A shallow electronics box of about 4 kg slides into a rack from the front. Its panel is screwed to the rack, but its rear end needs support on both sides, found blind as the box goes in.

The box has a 6 mm pin at each rear corner, 15 mm long, the last 5 mm tapered. Beside it runs a fixed upright steel web. Measure from the web's face and from the box's rear wall: the pin's axis is 19.2 mm from the web, and two M4 threads in the web lie 23 and 43 mm behind the wall, at the pin's height. An air fitting leaves 35 mm free from the web.

The width between the webs can vary by a millimetre or so. Left and right should use the same part. 80 a year.

The pin needs a firm rest in height but freedom sideways, because the webs are not exactly spaced. So the pin enters a level slot, 10 x 6.4 mm: 0.2 mm above and below the pin, 2 mm to either side.

The part is a laser-cut angle in 2.28 mm S235, bent once and zinc plated. One leg, 50 mm long, lies on the web with two 5 mm holes for the M4 screws. The other, 30 mm long, stands across the pin's path and stays clear of the air fitting. Its face sits 3 mm behind the box, so the pin's full diameter is through the sheet before the panel closes, and the taper finds the slot first.

The angle is 32 mm high, with slot and holes at mid height. Turned over, it fits the other side.

The part in FreeCAD (millimetres):

```python
"""Pin bracket. Its heel on the z axis, one leg on the web, whose face is x = 0. The slot in the other carries the box's pin.
y = 0 lies 3 mm behind the box's rear wall, z = 0 at the pin's height."""

import FreeCAD as App
import Part
from FreeCAD import Vector
import math

BEARER_T = 2.28
BEARER_X = 223.2
GUIDE_X = 204
REST_W = 30
REST_L = 50
REST_H = 32
REST_SLOT = (10, 6.4)
REST_SCREWS = (20, 40)
RIGHT = Vector(1, 0, 0)
REAR = Vector(0, 1, 0)


def line(a, b):
    return Part.LineSegment(a, b).toShape()


def arc(a, middle, b):
    return Part.Arc(a, middle, b).toShape()


def bent_angle(a, b, t, r):
    """Sheet bent to an L: its heel at the origin, legs a along x and b along y."""
    c = r + t  # both bends are centred on (c, c)
    inner = c - r * math.sqrt(0.5)
    outer = c - c * math.sqrt(0.5)
    return Part.Face(Part.Wire([
        line(Vector(c, 0, 0), Vector(a, 0, 0)),
        line(Vector(a, 0, 0), Vector(a, t, 0)),
        line(Vector(a, t, 0), Vector(c, t, 0)),
        arc(Vector(c, t, 0), Vector(inner, inner, 0), Vector(t, c, 0)),
        line(Vector(t, c, 0), Vector(t, b, 0)),
        line(Vector(t, b, 0), Vector(0, b, 0)),
        line(Vector(0, b, 0), Vector(0, c, 0)),
        arc(Vector(0, c, 0), Vector(outer, outer, 0), Vector(c, 0, 0)),
    ]))


def slot(x, length, width):
    """A slot along x in the plane y = 0, centred on x."""
    r = width / 2
    x1 = x - length / 2 + r
    x2 = x + length / 2 - r
    return Part.Face(Part.Wire([
        line(Vector(x1, 0, r), Vector(x2, 0, r)),
        arc(Vector(x2, 0, r), Vector(x2 + r, 0, 0), Vector(x2, 0, -r)),
        line(Vector(x2, 0, -r), Vector(x1, 0, -r)),
        arc(Vector(x1, 0, -r), Vector(x1 - r, 0, 0), Vector(x1, 0, r)),
    ]))


profile = bent_angle(REST_W, REST_L, BEARER_T, BEARER_T)
bracket = profile.translated(Vector(0, 0, -REST_H / 2)).extrude(Vector(0, 0, REST_H))
for y in REST_SCREWS:
    bracket = bracket.cut(Part.makeCylinder(5 / 2, BEARER_T, Vector(0, y, 0), RIGHT))
bracket = bracket.cut(slot(BEARER_X - GUIDE_X, *REST_SLOT).extrude(REAR * BEARER_T))

result = bracket
Part.show(result)
```
